In the base of a delivery robot, a coil spring presses each drive wheel's lever down from the deck. This piece hangs under the deck, centres the spring's upper end and limits the lever's rise. Depths are from the deck's underside.
- Deck: 6 mm thick, with a 6.6 hole for an M6 screw from above.
- Spring: 26 outside, 22 inside, bearing on the deck around this piece.
- Lever: its pivot is 125 ahead of this piece's axis and 109 deep. Its flat spring seat is 88.5 deep when level, and swings 6° up and down.
- A bought rubber buffer, 12 in diameter and 16 long with its edge bevelled by 1, has an M3 stud 4 long. It sits on this piece's end and must touch the seat at 6° of rise.
- Load through the buffer: 235 N, when the loaded robot stands on its drive wheels alone.
- 4,000 a year.

The length follows from the lever. At 6° of rise the middle of the seat is 75.5 mm deep. The seat slopes, so the buffer's rear edge touches first, 0.8 mm higher. Taking off the 16 mm buffer leaves a post of 58.7 mm.

The top 14 mm is 20 in diameter, which centres the 22 mm spring with 1 mm all round. Below that the post narrows to 12, the buffer's own diameter. The spring's lower end moves almost 3 mm sideways as the lever swings, and the thin stem leaves it 5.

Strength decides nothing: 235 N on the 85 mm² left where the M6 thread runs into the stem is about 3 MPa. The seat's 6° slope also pushes the buffer's end sideways with 25 N, 61 mm further down, which bends the stem there with about 9 MPa. Together that is 12 MPa, still little for aluminium. I turn it from 20 mm aluminium bar, so the thick end keeps the bar's diameter and only the stem is cut. The deck's end has an M6 thread 15 deep, and the other end an M3 thread 6 deep for the buffer's stud.

CAD program (CadQuery, mm):

```python
"""Spring post, drawn upside down: z = 0 is the deck's underside, and z runs downward. The constants in Z are heights above the ground."""

import math
import cadquery as cq

DECK_Z = 161
WHEEL_D = 140
AXLE_FLATS = 14
AXLE_Z = WHEEL_D / 2
SWING = 6
PIVOT_Y = -85
PIVOT_Z = 52
ARM_TOP = AXLE_FLATS / 2 - 0.5  # the lever's top, above the wheel's axle
SPRING_Y, SPRING_POCKET = 40, (26.6, 4)
SPRING_Z = AXLE_Z + ARM_TOP - SPRING_POCKET[1]
BUFFER_SIZE = (12, 16)
PITCH = {2.5: 0.45, 3: 0.5, 4: 0.7, 5: 0.8, 6: 1, 8: 1.25}  # ISO 261
UP = 1
DOWN = -1


def tapped(d, z, way, depth):
    """A blind thread, and the core hole that runs on three pitches to the drill's point."""
    core, end = round(d - PITCH[d] + 0.04, 1) / 2, depth + 3 * PITCH[d]
    points = [(0, 0), (d / 2, 0), (d / 2, depth), (core, depth), (core, end), (0, end + 0.6 * core)]
    return (
        cq.Workplane("XZ")
        .polyline([(r, z + way * h) for r, h in points])
        .close()
        .revolve(360, (0, 0, 0), (0, 1, 0))
    )


BUMP = cq.Vector(
    0,
    PIVOT_Y + (SPRING_Y - PIVOT_Y) * math.cos(math.radians(SWING)) - (SPRING_Z - PIVOT_Z) * math.sin(math.radians(SWING)),
    PIVOT_Z + (SPRING_Y - PIVOT_Y) * math.sin(math.radians(SWING)) + (SPRING_Z - PIVOT_Z) * math.cos(math.radians(SWING)),
)  # the spring's seat when the arm has risen
SPRING_POST_L = round(DECK_Z - BUFFER_SIZE[1] - BUMP.z - (SPRING_Y + BUFFER_SIZE[0] / 2 - 1 - BUMP.y) * math.tan(math.radians(SWING)), 1)  # its buffer ends the arm's rise
SPRING_POST = [(20, 0, 14), (BUFFER_SIZE[0], 14, SPRING_POST_L)], [(6, 15), (3, 6)]


def post(steps, threads):
    ends = (steps[0][1], UP), (steps[-1][2], DOWN)
    p = cq.Workplane("XY")
    for d, z0, z1 in steps:
        p = p.union(cq.Workplane("XY", origin=(0, 0, z0)).circle(d / 2).extrude(z1 - z0))
    p = p.faces("<Z or >Z").edges().chamfer(0.5)
    for (d, depth), (z, way) in zip(threads, ends):
        p = p.cut(tapped(d, z, way, depth))
    return p


result = post(*SPRING_POST)
```
